The turning face of our robot joint carries the next link, which users bolt on and off often. Depths are from the front face.

- Link: twelve M4 on a 62 mm circle; eleven M3 and a 3 mm pin on a 43 mm circle; screws enter 7 mm. The pin's angle must show.
- Support: forty 5 mm polymer balls on an 85 mm circle, centres at 10.5, in four-point contact.
- Housing: bore 70.2 mm at 1 to 3.4.
- Room for a skirt: housing 86.8 mm inside from 3.4; ball cage 83.8 mm inside at 4.5 to 12; a fixed ring, 76 mm across, begins at 18.
- Motor shaft bearing: 27 mm outside, at 3.6 to 7.6, sliding, under a spring 1.2 high.
- Lead tube: 17 mm head, bonded at 1.4 to 2.4.
- Toothed ring: 74.4 mm across, with twelve crush ribs that reach 75.08 mm, against a face at 7.6. Six oval pegs, 4.96 mm along their circle and 4 mm across it, 3 high, at radius 26.5 from 15°; six M3 screws midway between.
- Encoder magnet: 78 mm bore, at 15.6 to 19.1.

Loads: 20 N m torque, 15 N m tilting. 3,000 a year.

Repeated bolting wants metal threads, and the balls want a true, hard race. Aluminium 6061, turned from bar and hard anodised, gives both at low weight; threads and seats are masked.

The plate is 7.6 mm thick, which takes 7 mm of screw. At 69.6 mm across it runs 0.3 mm inside the housing's bore, a gap that serves as a labyrinth. A shallow line on the face marks the pin.

Behind the plate a skirt reaches round the toothed ring and carries the ball groove. Tilting puts 4 × 15 / (40 × 0.085 × sin 45°) = 25 N on the worst ball, and 2.4 mm of metal remains behind the groove. The skirt also keeps the toothed ring round, and its end steps in to seat the magnet.

Groove and bearing seat are turned in one set-up, so output and motor shaft share an axis. Holes for the pegs are round and 3.6 mm deep.

The model, in CadQuery:

```python
"""Output flange. Its front face lies at z = 62, so a depth d from that face is z = 62 - d."""

import math
import cadquery as cq

HEIGHT = 62
RACE_Z = 51.5  # through the balls' centres
SEAM_BREAK = 0.2
LEAD_IN = 0.4
M3 = 3
M3_CORE = 2.5
M4 = 4
RUN_OUT = 1  # drilled beyond a blind thread
FLANGE_R, FLANGE_OPENING_R, OPENING_BREAK = 34.8, 9, 0.3
FLANGE_HOLES, OUTER_HOLES_R, INNER_HOLES_R = 12, 31, 21.5  # the link's screws may go 7 deep
MARK_ANGLE, MARK_W, MARK_DEPTH, PIN_HOLE_D = -90, 2, 0.3, 3
HOLE_BREAK = 0.15
FLANGE_BACK_Z, SHOULDER_Z, SKIRT_END_Z = 54.4, 58.2, 44.6
SKIRT_BORE_R = 37.5
PEGS = 6
PEG_R = 26.5
PEG_D = 5
PEG_START = 15
PEG_HOLE_DEPTH, RING_THREAD_DEPTH = 3.6, 4.6
TUBE_HEAD_R = 8.5
TUBE_SEAT_Z = 60.6
BALL_D = 5
BALL_R = 42.5
RACE_ARC, PRELOAD = 2.7, 0.005  # the polymer balls, picked by size for each lot of races, are squeezed by this at each of their four contacts
RACE_SHIFT = (RACE_ARC - BALL_D / 2 + PRELOAD) * math.sin(math.radians(45))
INNER_LAND_R = 41.6
FRONT_BEARING, FRONT_BEARING_Z = (20, 27, 4, 22.4), FLANGE_BACK_Z  # 6704, floating
FRONT_SEAT_R = 13.51  # 27 G7: the ring slides
FRONT_SPRING = dict(outside=26.6, bore=23.2, t=0.3, height=1.2)  # 2.3 high when free
SHAFT_TOP_Z = FRONT_BEARING_Z + FRONT_BEARING[2]
FLANGE_LIP_Z = SHAFT_TOP_Z + FRONT_SPRING["height"]
GLUE = 0.02  # a side, in bonded seats
OUTPUT_MAGNET, OUTPUT_MAGNET_Z = (78, 83, 3.5), 42.9  # bore, outside, height
OUTPUT_MAGNET_GLUE = 0.1  # a side: the bonded ring's bore is as moulded
MAGNET_SEAT_Z = OUTPUT_MAGNET_Z + OUTPUT_MAGNET[2]


def polar(radius, angle):
    return radius * math.cos(math.radians(angle)), radius * math.sin(math.radians(angle))


def raceway():
    """The balls' groove: four arcs in section, each touching the ball at 45 deg."""
    tip = math.sqrt(RACE_ARC**2 - RACE_SHIFT**2) - RACE_SHIFT
    contact = RACE_ARC * math.sin(math.radians(45)) - RACE_SHIFT
    return (
        cq.Workplane("XZ", origin=(BALL_R, 0, RACE_Z))
        .moveTo(tip, 0)
        .threePointArc((contact, contact), (0, tip))
        .threePointArc((-contact, contact), (-tip, 0))
        .threePointArc((-contact, -contact), (0, -tip))
        .threePointArc((contact, -contact), (tip, 0))
        .close()
        .revolve(360, (-BALL_R, 0, 0), (-BALL_R, 1, 0))
    )


def inner_thread_angles():
    return [MARK_ANGLE + 360 / FLANGE_HOLES * k for k in range(1, FLANGE_HOLES)]


def back_holes(diameter, depth, start):
    return (
        cq.Workplane("XY", origin=(0, 0, FLANGE_BACK_Z))
        .polarArray(PEG_R, start, 360, PEGS)
        .circle(diameter / 2)
        .extrude(depth)
    )


magnet, tube = OUTPUT_MAGNET[0] / 2 - OUTPUT_MAGNET_GLUE, TUBE_HEAD_R + GLUE
flange = (
    cq.Workplane("XZ")
    .moveTo(FLANGE_OPENING_R + OPENING_BREAK, HEIGHT)
    .lineTo(FLANGE_R - SEAM_BREAK, HEIGHT)
    .lineTo(FLANGE_R, HEIGHT - SEAM_BREAK)
    .lineTo(FLANGE_R, SHOULDER_Z + 0.4)
    .tangentArcPoint((FLANGE_R + 0.4, SHOULDER_Z), relative=False)
    .lineTo(INNER_LAND_R - LEAD_IN, SHOULDER_Z)
    .lineTo(INNER_LAND_R, SHOULDER_Z - LEAD_IN)
    .lineTo(INNER_LAND_R, MAGNET_SEAT_Z)
    .lineTo(magnet, MAGNET_SEAT_Z)
    .lineTo(magnet, SKIRT_END_Z + 0.3)
    .lineTo(magnet - 0.3, SKIRT_END_Z)
    .lineTo(SKIRT_BORE_R + 0.3, SKIRT_END_Z)
    .lineTo(SKIRT_BORE_R, SKIRT_END_Z + 0.3)
    .lineTo(SKIRT_BORE_R, FLANGE_BACK_Z - 0.4)
    .tangentArcPoint((SKIRT_BORE_R - 0.4, FLANGE_BACK_Z), relative=False)
    .lineTo(FRONT_SEAT_R + LEAD_IN, FLANGE_BACK_Z)
    .lineTo(FRONT_SEAT_R, FLANGE_BACK_Z + LEAD_IN)
    .lineTo(FRONT_SEAT_R, FLANGE_LIP_Z)
    .lineTo(tube + 0.3, FLANGE_LIP_Z)
    .lineTo(tube, FLANGE_LIP_Z + 0.3)
    .lineTo(tube, TUBE_SEAT_Z)
    .lineTo(FLANGE_OPENING_R, TUBE_SEAT_Z)
    .lineTo(FLANGE_OPENING_R, HEIGHT - OPENING_BREAK)
    .close()
    .revolve(360, (0, 0, 0), (0, 1, 0))
    .cut(raceway())
)

flange = (
    flange.faces(">Z").workplane(origin=(0, 0, HEIGHT))
    .polarArray(OUTER_HOLES_R, 0, 360, FLANGE_HOLES)
    .cskHole(M4, M4 + HOLE_BREAK, 90)
    .faces(">Z").workplane(origin=(0, 0, HEIGHT))
    .pushPoints([polar(INNER_HOLES_R, angle) for angle in inner_thread_angles()])
    .cskHole(M3, M3 + 2 * HOLE_BREAK, 90)
    .faces(">Z").workplane(origin=(0, 0, HEIGHT))
    .pushPoints([polar(INNER_HOLES_R, MARK_ANGLE)])
    .hole(PIN_HOLE_D)
)

zero_mark = (
    cq.Workplane("XY")
    .box(OUTER_HOLES_R, MARK_W, MARK_DEPTH, centered=(False, True, False))
    .translate((0, 0, HEIGHT - MARK_DEPTH))
    .rotate((0, 0, 0), (0, 0, 1), MARK_ANGLE)
)
flange = flange.cut(zero_mark)

# for the toothed ring
flange = (
    flange.cut(back_holes(PEG_D, PEG_HOLE_DEPTH, PEG_START))
    .cut(back_holes(M3, RING_THREAD_DEPTH, -PEG_START))
    .cut(back_holes(M3_CORE, RING_THREAD_DEPTH + RUN_OUT, -PEG_START))
)

result = flange
```
